The right arm of our guide robot is a white painted paddle made of two thin shells, glued together along a seam that runs down its front edge. When the arm swings up, that edge meets things first. We want a small dark pad there which takes the rub and hides the seam at that spot.

It sits about 195 mm below the shoulder's axis. The edge is straight there, leaning 11° from the arm's centre line, and rounded across: 5 mm from the seam the surface has fallen back by nearly 4 mm on the outer side, and by about 1 mm on the inner side. Its exact surface comes with the shells' data. The arm is about 35 mm thick in all, and the pad should not look like a lump on it. The drive slips at 2.5 N m, so a knock presses on the pad with 13 N. 150 a year, indoors.

The pad has to fit a surface curved across the seam, so its back is the shells' own shape, offset by 0.1 mm for glue. A flat-backed pad would touch only along the seam.

It is 35 mm long and 13 mm wide, with 1 mm rounded corners. Its outside follows the shells' shape as its back does, 1.3 mm above them: enough to be touched before the paint. That makes the pad about 1.2 mm thick all over. The 13 N presses it onto the shells, which support all of it.

A plain block with a flat outside would be the lump that we do not want: the shells fall away to both sides, so its long sides would stand above the paint as steps of about 4 mm on the inner side and 6 mm on the outer, where a sleeve can catch. The long sides of this pad slope up from the paint at about 45° instead. Its two short ends stand square, 1.3 mm high, so their outer edges are rounded by hand to 0.5 mm before the pad is glued on.

Sintered nylon makes this shape without a tool, which suits 150 a year. It is tough, and left unpainted in dark plastic, so there is no paint on it to rub off.

CAD program (CadQuery, mm):

```python
"""Right arm pad."""

import math
import cadquery as cq

GLUE = 0.1
ARM_SEAM_X = 205
ARM_INNER_ROWS = [(196, 62, 278, 12), (197.5, 66.5, 282.5, 16.5), (201, 69.3, 285.3, 19.3), (205, 70, 286, 20), (213, 70.8, 286.8, 20.8)]
ARM_OUTER_ROWS = [(197, 70.8, 286.8, 20.8), (205, 70, 286, 20), (210, 67.5, 273, 18), (214.5, 63, 240, 17), (219, 58, 190, 17), (224, 52, 118, 20), (228.5, 44, 58, 28), (230, 37, 38, 34)]
INSERT_DROP, INSERT_H, INSERT_W, INSERT_RISE = 195, 35, 13, 1.3


def sin(angle):
    return math.sin(math.radians(angle))


def cos(angle):
    return math.cos(math.radians(angle))


def smooth(rows, count):
    """Rows at even steps on splines through the given ones."""
    knots = [0]
    for a, b in zip(rows, rows[1:]):
        knots.append(knots[-1] + math.hypot(b[0] - a[0], max(abs(v - u) for u, v in zip(a[1:4], b[1:4]))))
    columns = [cq.Edge.makeSpline([cq.Vector(t, v, 0) for t, v in zip(knots, column)], parameters=knots) for column in zip(*rows)]
    return [[column.positionAt(knots[-1] * k / (count - 1), mode="parameter").y for column in columns] for k in range(count)]


def lofted(rings, depth):
    """The solid that lies depth under the skin through rings of points."""
    wires = []
    for k, ring in enumerate(rings):
        below, above, count = rings[max(k - 1, 0)], rings[min(k + 1, len(rings) - 1)], len(ring)
        beside = [ring[-1], *ring, ring[0]]
        moves = [(above[i] - below[i]).cross(beside[i + 2] - beside[i]).normalized() * depth for i in range(count)]
        if k in (0, len(rings) - 1):  # the ends stay flat
            normal = (ring[count // 3] - ring[0]).cross(ring[2 * count // 3] - ring[0]).normalized()
            rise = sum(move.dot(normal) for move in moves) / count
            rise = math.copysign(depth, rise) if abs(rise) > 0.8 * abs(depth) else rise
            moves = [move + normal * (rise - move.dot(normal)) for move in moves]
        points = [point + move for point, move in zip(ring, moves)]
        curve = cq.Edge.makeSpline(points, periodic=True, parameters=list(range(count + 1)))
        wires.append(cq.Wire.assembleEdges([curve]))
    return cq.Solid.makeLoft(wires)


def teardrop(r, reach, tip):
    """Points round a paddle that hangs along -y from its shoulder."""
    length = reach - tip
    flank = math.degrees(math.asin((r - tip) / length)) if length > r - tip else 0
    flank = min(flank, 25)
    upper = [(r * cos(a), r * sin(a)) for a in (90 - (90 + flank) * k / 6 for k in range(7))]
    lower = [(tip * cos(a), tip * sin(a) - length) for a in (-flank - (90 - flank) * k / 4 for k in range(5))]
    half = [*upper, *[tuple(a + (b - a) * share for a, b in zip(upper[-1], lower[0])) for share in (0.12, 0.3, 0.5, 0.7, 0.85, 0.95)], *lower]
    return [*half[::-1], *[(-x, y) for x, y in half[1:-1]]]


def paddle(outer, depth):
    """Half of an arm: z along the shoulder's axis from the robot's middle; it runs on past the seam."""
    rows = smooth(ARM_OUTER_ROWS, 24) if outer else smooth(ARM_INNER_ROWS, 9)
    rings = [[cq.Vector(x, y, z) for x, y in teardrop(*sizes)] for z, *sizes in rows]
    return cq.Workplane(obj=lofted(rings, depth))


def make_right_insert():
    """The dark pad on the arm's front edge."""
    _, r, reach, tip = ARM_INNER_ROWS[-2]
    flank = math.degrees(math.asin((r - tip) / (reach - tip)))
    above_seam = cq.Workplane("XY", origin=(0, 0, ARM_SEAM_X)).box(800, 800, 100, centered=(True, True, False))
    below_seam = above_seam.translate((0, 0, -100))
    return (
        cq.Workplane("XY")
        .box(20, INSERT_H, INSERT_W)
        .edges()
        .fillet(1)  # leaves round corners; the outer edges of both ends are rounded by hand, 0.5
        .translate((r, -INSERT_DROP * cos(flank) + 9, ARM_SEAM_X - 0.5))
        .rotate((0, 0, 0), (0, 0, 1), -flank)
        .intersect(paddle(True, -INSERT_RISE))  # the outside follows both shells; past the seam each runs on above the other
        .intersect(paddle(False, -INSERT_RISE))
        .cut(paddle(True, -GLUE).intersect(above_seam))
        .cut(paddle(False, -GLUE).intersect(below_seam))
    )


result = make_right_insert()
```
